Along the left side of a drone's battery we need a guide that leads the pack in and carries the turn button that holds it down. Take x = 0 as the guide's face toward the pack, y from its mid-length and z from the tray.

The pack's side is at x = -0.5 and its top at z = 175. A plastic wall stands behind the guide, at x = 10.5 on the tray and 16.7 at z = 137.5, where a cover with its edge at 16.7 begins. The button, 48 × 14 × 6 mm, turns on an M5 screw at x = 8.5 with its underside at z = 175.6, and needs a nut below. The tray has holes for 3.9 mm tapping screws at x = 5, y = ±20 and ±46. A 3 g bump lifts the 14.1 kg pack, and half of that, 208 N, reaches the button. It gets wet. One per aircraft, 200 a year.

Two posts on a common foot do the job. They stand 62 mm apart, so the 48 mm button turns freely between them. Above the pack they run on to z = 206 with sloping tips, which catch the pack and steer it past the button.

The posts are 5 mm thick. Their backs follow the wall, from 10 mm deep at the foot to 16.25 mm, so the wall supports them. A 14 mm thick bridge joins them under the button, with a 5.2 mm hole for its screw and free space below for the nut.

The 208 N act about 13 mm inside the posts' middle. Just above the foot that gives about 17 MPa in bending and pull, which PA12 bears even without the wall's help.

The foot is 104 mm long and 14 mm high, with four blind 3.2 mm holes for the tapping screws. With one per aircraft a mould isn't worthwhile, so it is sintered from nylon powder.

The model, in FreeCAD:

```python
"""Plain guide."""

import FreeCAD as App
import Part
from FreeCAD import Vector

SIDES = (-1, 1)
ARM_Z = 685
BEAM_H = 60
FRAME_LOW = ARM_Z - BEAM_H / 2
COVER_TOP = 796
COVER_WALL = 2.1
COVER_GAP = 1.4
PACK = (237.5, 333, 175)
HATCH = (272, 350)
GUIDE_X, GUIDE_SCREWS, GUIDE_W, GUIDE_FOOT = PACK[0] / 2 + 0.5, (-46, -20, 20, 46), 10, 14
WELL_H = COVER_TOP - COVER_WALL - COVER_GAP - FRAME_LOW
HORN_Y, HORN_T, HORN_W, HORN_H = 31, 5, HATCH[0] / 2 - GUIDE_X - 0.5, 206  # ramped posts that lead the pack past the turn button
CATCH_Z = PACK[2] + 0.6
LOCK_X = 8.5
LOCK_SEAT = 14


def guide():
    """Two posts on a foot, whose backs lean on the wall behind them."""
    length = 2 * GUIDE_SCREWS[-1] + 12
    foot = Part.makeBox(GUIDE_W, length, GUIDE_FOOT, Vector(0, -length / 2, 0))
    corners = [e for e in foot.Edges if abs(e.CenterOfMass.z - GUIDE_FOOT / 2) < 1e-6]
    foot = foot.makeFillet(2, corners)

    outline = [(0, 0), (GUIDE_W, 0), (HORN_W, WELL_H), (HORN_W, HORN_H), (HORN_W - 2, HORN_H), (0, HORN_H - 22)]
    posts = []
    for s in SIDES:
        y = min(s * HORN_Y, s * (HORN_Y + HORN_T))
        points = [Vector(x, y, z) for x, z in outline]
        profile = Part.Face(Part.makePolygon(points + points[:1]))
        posts.append(profile.extrude(Vector(0, HORN_T, 0)))

    holes = [Part.makeCylinder(3.2 / 2, GUIDE_FOOT - 2, Vector(GUIDE_W / 2, y, 0)) for y in GUIDE_SCREWS]
    return foot.multiFuse(posts).removeSplitter().cut(holes)


def make_plain_guide():
    catch = Part.makeBox(HORN_W, 2 * HORN_Y, LOCK_SEAT, Vector(0, -HORN_Y, CATCH_Z - LOCK_SEAT))
    hole = Part.makeCylinder(5.2 / 2, LOCK_SEAT, Vector(LOCK_X, 0, CATCH_Z - LOCK_SEAT))
    return guide().fuse(catch.cut(hole)).removeSplitter()


result = make_plain_guide()
Part.show(result)
```
